Rinse water leaves a round bowl of 316L stainless steel through a channel along its lowest line. The bowl lies on its side, 280 mm bore, 1.9 mm wall, tilted so that its rear end is lower by 10°. Design the channel.

- It fills an opening in the bowl's wall, 50.2 wide and 245.1 long, which starts at the wall's rear end.
- Nothing may stand inside the 280 bore, where a rotor turns.
- Outlet tube: 31.75 mm outside, square to the bowl's axis, its centre 27 mm ahead of the rear end.
- Room: down to 157 mm below the bowl's axis.
- Up to 8 l/min of DI water, at 15 to 82 °C; no pressure.
- It is joined watertight to bowl and tube, and polished with them.

150 needed each year.

It has to be welded to a stainless bowl and live in hot DI water, so it is 316L. I mill it from flat bar: one piece has no seams inside, and its 3 mm walls stay straight when welded to the thin shell.

The bar is 50 × 245 mm and 16 high, with its underside 154 mm below the bowl's axis. A pocket 44 mm wide leaves 3 mm of wall and floor, with 8 mm corners that are easy to polish.

A flat rim would stand up to 2 mm inside the bore at the middle of both end walls. The rim is therefore hollowed to the bowl's 140 mm radius, so that water runs over it and the rotor is clear.

The outlet's hole is 31.85 mm, a close fit for welding, at the low end. The 8 mm of floor behind it still holds a puddle up to 1.4 mm deep, which I accept for the sake of a full weld round the tube.

CAD program (FreeCAD, mm):

```python
"""Trough. From the rear end of the bowl's wall, y = 0, toward -y. Its underside is z = 0, and the bowl's axis is at z = 154. Its rim follows the bore, so that it holds no water back in the bowl."""

import FreeCAD as App
import Part
from FreeCAD import Vector

BORE = 280
BOWL_L = 275
SHELL_LAP, WELD_GAP = 2, 0.1  # the bowl's wall laps 2 over its back plate; the outlet's hole is 0.1 wider than the tube
SHELL_REAR = -BOWL_L - SHELL_LAP
TROUGH_W, TROUGH_L, TROUGH_H, TROUGH_WALL, TROUGH_R, TROUGH_V = 50, 245, 16, 3, 8, -154
OUTLET_D = 31.75
OUTLET_W = -250

trough = Part.makeBox(TROUGH_W, TROUGH_L, TROUGH_H, Vector(-TROUGH_W / 2, -TROUGH_L, 0))

pocket = Part.makeBox(
    TROUGH_W - 2 * TROUGH_WALL,
    TROUGH_L - 2 * TROUGH_WALL,
    TROUGH_H - TROUGH_WALL,
    Vector(-TROUGH_W / 2 + TROUGH_WALL, -TROUGH_L + TROUGH_WALL, TROUGH_WALL),
)
pocket = pocket.makeFillet(TROUGH_R, [e for e in pocket.Edges if e.BoundBox.ZLength > 1])

bore = Part.makeCylinder(BORE / 2, TROUGH_L, Vector(0, 0, -TROUGH_V), Vector(0, -1, 0))
outlet = Part.makeCylinder((OUTLET_D + WELD_GAP) / 2, TROUGH_WALL, Vector(0, SHELL_REAR - OUTLET_W, 0))

result = trough.cut(pocket).cut(bore).cut(outlet).removeSplitter()
Part.show(result)
```
